Please design the propeller that turns anticlockwise, seen from above, on a small quadcopter. Each craft has two, so we need 400,000 a year.

It goes on a plain 1 mm motor shaft. With heights from the floor, the shaft's end is at z = 29.1 mm and the motor housing's flat top at 23.7. On one side a hump rises to 25.8, from 1.9 to 7.1 mm off the axis. The next propellers' axes are 66 mm away and carry blades of the same size. A fixed guard has its arc 35.3 mm from the axis and spokes below the blades, all no higher than z = 27.5. Stay under z = 40.

Hover needs 12.1 g of lift at about 14,900 rpm, from a motor rated at 0.8 mN m. Full throttle is 21,000 rpm and 24 g. Owners replace damaged propellers with their fingers, and the blades will hit furniture.

Lift is cheapest with the largest disc that fits. A diameter of 60 mm leaves about 6 mm to the next propeller and 5 mm to the guard.

Two blades in polypropylene bend when they hit something. They are twisted for a pitch of about 30 mm: at 20 mm radius the angle is 13.5 degrees, and 2 pi x 20 x tan 13.5 = 30. Measured parallel to the shaft, thickness falls from 1.3 mm near the hub to 0.85 mm at the tip, and the edges stay 0.65 mm thick so that the mould fills.

At 21,000 rpm a blade of about 0.15 g pulls with roughly 11 N. Over some 3.4 mm² at the root that is 3 MPa, far below what the plastic bears.

The hub takes 4.5 mm of shaft, but only the last 1.6 mm grips, at 0.94 mm. The rest is 1.03 mm and only guides. That keeps the pull-off force within reach of fingers, which is to be tested. The hub ends 0.9 mm above the housing.

The part in build123d (millimetres):

```python
"""Propeller CCW. Its origin is on the shaft's axis at the hub's lower end, 24.6 mm above the floor."""

import math
from build123d import *

SEAM = 20  # height of the seam in the motor's housing, from the floor
TOP_WALL = 1.1
ARM_UP = 3.7
POD_ROOF = SEAM + ARM_UP - TOP_WALL
SHAFT_D = 1
SHAFT_L = 6.5
PROP_Z, PROP_TOP, BLADE_Z = 24.6, 34, 31.8
HUB_D, SLEEVE_D, HUB_FROM, DIMPLE_D, DIMPLE_H, PIP_D = 3.9, 3, 29.2, 2.3, 0.3, 0.9
PROP_PRESS, PROP_GRIP, PROP_PLAY, PROP_BORE_H = 0.06, 1.6, 0.03, POD_ROOF + SHAFT_L - PROP_Z  # only the bore's end grips, so it pulls off by hand
EDGE_LAND = 0.65  # blunt edges, so that the blades fill
CAMBER = 0.04
BLADE = [(1, 1.3, 1, 1.3, 30, 1.5), (4, 1.9, 4, 1.3, 32, 1.3), (7, 3.1, 7, 1.8, 29, 1.1), (10.5, 4, 10.5, 2.7, 24, 1),
         (15, 4.3, 15, 3.8, 18, 0.95), (20, 4, 20, 4.3, 13.5, 0.9), (24.5, 3.5, 25, 4.1, 11, 0.85), (28.9, 2.6, 29.9, 3.1, 9.5, 0.85)]


def blade_edges(row, hand):
    """The leading and the trailing point of one row of the blade along +x."""
    lead_r, lead, trail_r, trail, angle, _ = row
    rise = math.tan(math.radians(angle))
    return Vector(lead_r, hand * lead, BLADE_Z - PROP_Z + lead * rise), Vector(trail_r, -hand * trail, BLADE_Z - PROP_Z - trail * rise)


def blade_section(row):
    lead, trail = blade_edges(row, 1)
    land, half = Vector(0, 0, EDGE_LAND / 2), Vector(0, 0, row[-1] / 2)
    crown = lead + (trail - lead) * 0.4 + Vector(0, 0, CAMBER * (lead - trail).length)
    return Face(Wire([Edge.make_line(lead - land, lead + land), Edge.make_spline([lead + land, crown + half, trail + land], parameters=[0, 0.4, 1]),
                      Edge.make_line(trail + land, trail - land), Edge.make_spline([trail - land, crown - half, lead - land], parameters=[0, 0.6, 1])]))


height, tight, loose = PROP_TOP - PROP_Z, (SHAFT_D - PROP_PRESS) / 2, (SHAFT_D + PROP_PLAY) / 2
with BuildPart() as blade:
    loft([blade_section(row) for row in BLADE])
with BuildPart() as propeller:
    with BuildSketch(Plane.XZ) as hub:
        Polygon((0, PROP_BORE_H), (tight, PROP_BORE_H), (tight, PROP_BORE_H - PROP_GRIP), (loose, PROP_BORE_H - PROP_GRIP - 0.2), (loose, 0.3), (SHAFT_D / 2 + 0.2, 0),
                (SLEEVE_D / 2 - 0.1, 0), (SLEEVE_D / 2, HUB_FROM - PROP_Z), (HUB_D / 2 - 0.1, HUB_FROM - PROP_Z + 0.6), (HUB_D / 2, BLADE_Z - PROP_Z),
                (HUB_D / 2 - 0.1, height), (DIMPLE_D / 2, height), (DIMPLE_D / 2 - 0.2, height - DIMPLE_H), (PIP_D / 2 + 0.1, height - DIMPLE_H), (PIP_D / 2, height), (0, height), align=None)
        fillet(hub.vertices().group_by(Axis.Y)[-1].sort_by(Axis.X)[-1], 0.6)
    revolve(axis=Axis.Z)
    with PolarLocations(0, 2):
        add(blade.part)

result = propeller.part
```
